Please close the underside of the drone's left rear arm, which is an open channel with wires in it. I measure u outward from the hinge axis, w toward the tail and z from the floor.

The arm's edge lies at z 15 up to u 64, from w −6.6 to 6.5. It then slopes down and widens, and at u 84 it reaches w −9.2 and 8.8 in the plane of the motor's circle. Round the motor it is a circle of 15 mm radius, 4.5 mm below the motor's face; that face is centred on (98, 0, 14.3) and leans 3.1° forward and 1.8° outward. The hinge axis is level at z 22, runs outward and forward, and crosses the arm at 56°; its hub has a radius of 9.3 mm and ends 0.3 mm inward of that crossing. The arm is cut off level with that end, because the body's mount, past which it folds, begins 0.2 mm further in. Posts of 3.8 mm come down to (22, 1.2, 19) and (72, 1.6, 16), for 1.7 mm screws from below. Motor leads need 6 mm under the motor's face to turn. Stay 3 mm off the floor.

The rotor lifts with 2.4 N at most. Quantity: 50,000 a year.

Closing the channel turns it into a box, which is stiffer in twist. The cover therefore shares the arm's work, and I give it a stiff material, PA6-GF30, moulded with 1.2 mm walls. At the inner screw the rotor's moment is 2.4 N × 76 mm = 0.18 N m, which is little for such a section.

Along the arm it is a shallow tray down to z 12.7, level with the hub's underside. Under the motor it deepens to a bowl 9.5 mm below the motor's face. Its inside lies 8.3 mm below that face, so the leads can turn, and about 4 mm is left to the floor.

It ends 6.1 mm from the hinge axis. At the seam's height the round hub is just that wide, so the two meet without a gap there. Below the seam the hub curves away, and a tray with an open end would leave a hole about 3.7 mm wide and 1.1 mm high that leads in to the wires. A 1.2 mm wall therefore closes that end, up to the seam. Only where the wires leave the hub is its side cut back, to 5.9 mm from the axis; a slit of 0.2 mm stays there between hub and wall, too narrow for a wire.

Two tubes rise to the posts, each with a shallow socket that centres the arm and a 3.6 mm way for the screw's head.

The model, in CadQuery:

```python
"""Rear cover left."""

import math
import cadquery as cq

WALL, DRAFT, PIN_DRAFT, GAP = 1.2, 1.2, 0.7, 0.2
INSIDE_R = 0.6  # where walls meet inside
CLEAR_D = 2
POST_D = 3.8
TUBE_D, HEAD_BORE_D, HEAD_SEAT, SOCKET_DEPTH = 6, 3.6, 1.3, 0.8
COLLAR_R, CUP_SEAM = 15, -4.5
HUB_Z = 22
HUB_ANGLE = -29
REAR_ANGLE = 26.7
ARM_CROSSES = 12.7
HUB_R = 9.3
HUB_L = 13
CAP_T = 1.2
HEAD_AT = 6
COVER_FROM = 5.6
REAR_SEAT = cq.Plane(cq.Location((98, 0, 14.3), (1, 0, 0), 3.1) * cq.Location((0, 0, 0), (0, 1, 0), 1.8))
# x, shift of the inside, height of the seam (None: square to the motor's axis), corners (y, z)
REAR_ROWS = [(-4, 0, 15, [(-5, 12.7), (-6.6, 14.6), (-6.3, 23), (-2.5, 29.2), (4.6, 29.2), (6.1, 27), (6.5, 14.6), (5, 12.7)]),
             (64, -0.3, 15, [(-5, 12.7), (-6.6, 14.6), (-6.3, 26.2), (-2.5, 29), (4.6, 29), (6.1, 27), (6.5, 14.6), (5, 12.7)]),
             (84, -0.2, None, [(-6.6, 7.2), (-9.2, 9.3), (-9, 14.4), (-5.5, 19), (6.4, 19.2), (8.6, 15.4), (8.8, 10.3), (6.6, 7.6)]),
             (94, 0, None, [(-9.6, 6), (-13.9, 8.8), (-13.6, 11.2), (-11.6, 15.8), (11, 17), (13.6, 12.6), (13.9, 10.3), (9.6, 6.4)])]
BOWL_R, BOWL_Z = 12, -9.5
REAR_ARM_SCREWS = [(22, 1.2, 19), (72, 1.6, 16)]


def tan(degrees):
    return math.tan(math.radians(degrees))


def polar(r, degrees):
    return r * math.cos(math.radians(degrees)), r * math.sin(math.radians(degrees))


# From the middle of the hub's outer face: x across the hub, y inward along the hinge, z up
HUB_WAY = HUB_ANGLE - REAR_ANGLE
UPRIGHT = cq.Plane(origin=(*polar(ARM_CROSSES, HUB_WAY), HUB_Z), xDir=(*polar(1, HUB_WAY + 90), 0), normal=(0, 0, 1))


def inset(points, by):
    """A polygon with each side moved inward."""
    ring = [cq.Vector(*p) for p in points]
    turn = math.copysign(1, sum(a.cross(b).z for a, b in zip(ring, ring[1:] + ring[:1])))
    normals = [cq.Vector(0, 0, turn).cross(b - a).normalized() for a, b in zip(ring, ring[1:] + ring[:1])]
    moved = [p + (m + n) * (by / (1 + m.dot(n))) for p, m, n in zip(ring, normals[-1:] + normals, normals)]
    return [(p.x, p.y) for p in moved]


def outline(points, blends):
    """A closed wire through the points, each corner blended over its own length."""
    ring = [cq.Vector(*p) for p in points]

    def toward(k, m):
        side = ring[m] - ring[k]
        return ring[k] + side.normalized() * min(blends[k], 0.4 * side.Length)

    edges = []
    for k, corner in enumerate(ring):
        after = (k + 1) % len(ring)
        if blends[k]:
            edges.append(cq.Edge.makeBezier([toward(k, k - 1), corner, toward(k, after)]))
        edges.append(cq.Edge.makeLine(toward(k, after), toward(after, k)))
    return cq.Wire.assembleEdges(edges)


def block(x0, x1, y0, y1, z0, z1, draft=0):
    """A block on the hub's upright axes, which leans in toward z1."""
    lean = 2 * (z1 - z0) * tan(draft)
    return (
        cq.Workplane(UPRIGHT)
        .workplane(offset=z0)
        .center((x0 + x1) / 2, (y0 + y1) / 2)
        .rect(x1 - x0, y1 - y0)
        .workplane(offset=z1 - z0)
        .rect(x1 - x0 - lean, y1 - y0 - lean)
        .loft(ruled=True)
    )


def turned(profile, on):
    """The solid of revolution of a profile (r, z)."""
    side = cq.Plane(origin=on.origin, xDir=on.xDir, normal=on.yDir * -1)
    return cq.Workplane(side).polyline(profile).close().revolve(360, (0, 0), (0, 1))


def screw_tube(x, y, floor, joint):
    """The tube up which a screw's head goes, with a socket for the post on the other shell."""
    top = joint + SOCKET_DEPTH
    root_r = TUBE_D / 2 + (top - floor) * tan(PIN_DRAFT)
    return turned([(0, floor), (root_r, floor), (TUBE_D / 2, top), (0, top)], cq.Plane.XY((x, y, 0)))


def screw_way(x, y, floor, joint):
    seat, top = joint - HEAD_SEAT, joint + SOCKET_DEPTH
    root_r = HEAD_BORE_D / 2 + (seat - floor) * tan(PIN_DRAFT)
    socket_r = (POST_D + GAP) / 2
    profile = [(0, floor), (root_r, floor), (HEAD_BORE_D / 2, seat), (CLEAR_D / 2, seat),
               (CLEAR_D / 2, joint), (socket_r, joint), (socket_r, top), (0, top)]
    return turned(profile, cq.Plane.XY((x, y, 0)))


def arm_loft(wall=0):
    """The room inside has a radius in all its corners but the two along the seam."""
    if wall == 0:
        blends = [0.6] * 8
    elif wall == WALL:
        blends = [INSIDE_R, 0, *[INSIDE_R] * 4, 0, INSIDE_R]
    else:
        blends = [0] * 8
    sections = [
        outline([(u + shift * wall / WALL, w, z) for w, z in inset(corners, wall)], blends)
        for u, shift, _, corners in REAR_ROWS
    ]
    return cq.Workplane(obj=cq.Solid.makeLoft(sections, True))


def under_seam(reach=45):
    """All that lies under the seam between the arm's two shells; round the motor the seam is square to its axis."""
    axis = REAR_SEAT.zDir
    cup = REAR_SEAT.origin + axis * CUP_SEAM

    def height(u, w, z):
        return z or cup.z - ((u - cup.x) * axis.x + (w - cup.y) * axis.y) / axis.z

    stations = [(-40, REAR_ROWS[0][2]), *[(u, z) for u, _, z, _ in REAR_ROWS[1:-1]], (170, None)]
    sections = [
        cq.Wire.makePolygon(
            [cq.Vector(u, -reach, -40), cq.Vector(u, reach, -40),
             cq.Vector(u, reach, height(u, reach, z)), cq.Vector(u, -reach, height(u, -reach, z))],
            close=True,
        )
        for u, z in stations
    ]
    return cq.Workplane(obj=cq.Solid.makeLoft(sections, True))


def rear_arm_body(wall=0):
    """The arm without its hub."""
    r = COLLAR_R - wall
    body = arm_loft(wall).intersect(
        block(COVER_FROM if wall else 3, 120, -120, HUB_L - wall - 0.05, -20, 20, DRAFT if wall else 0)
    )
    if wall:
        for t0, t1 in ((-20, CAP_T + 0.8), (HEAD_AT + 0.2, 20)):
            body = body.cut(block(-20, HUB_R, t0, t1, -20, 20, -DRAFT))
    bowl = turned(
        [(0, BOWL_Z + wall), (BOWL_R - wall / 2, BOWL_Z + wall), (r - 0.8, BOWL_Z + 2 + wall / 2),
         (r, CUP_SEAM + 0.5), (0, CUP_SEAM + 0.5)],
        REAR_SEAT,
    )
    if wall == WALL:
        bowl = bowl.edges("%CIRCLE and (not >Z)").fillet(WALL)
    return body.union(bowl)


def make_rear_cover_left():
    end_wall = block(-30, COVER_FROM + 0.5 + WALL, -30, 30, -HUB_R, 0, DRAFT)  # closes the tray where the hub curves away from it
    cover = (
        rear_arm_body()
        .cut(rear_arm_body(WALL).cut(end_wall))
        .intersect(under_seam())
        .cut(block(-30, COVER_FROM + 0.5, -30, 30, -30, 30))
    )
    tube_room = rear_arm_body(WALL / 2)
    for u, w, joint in REAR_ARM_SCREWS:
        cover = cover.union(screw_tube(u, w, 5, joint).intersect(tube_room))
        cover = cover.cut(screw_way(u, w, 5, joint))
    return cover


result = make_rear_cover_left()
```
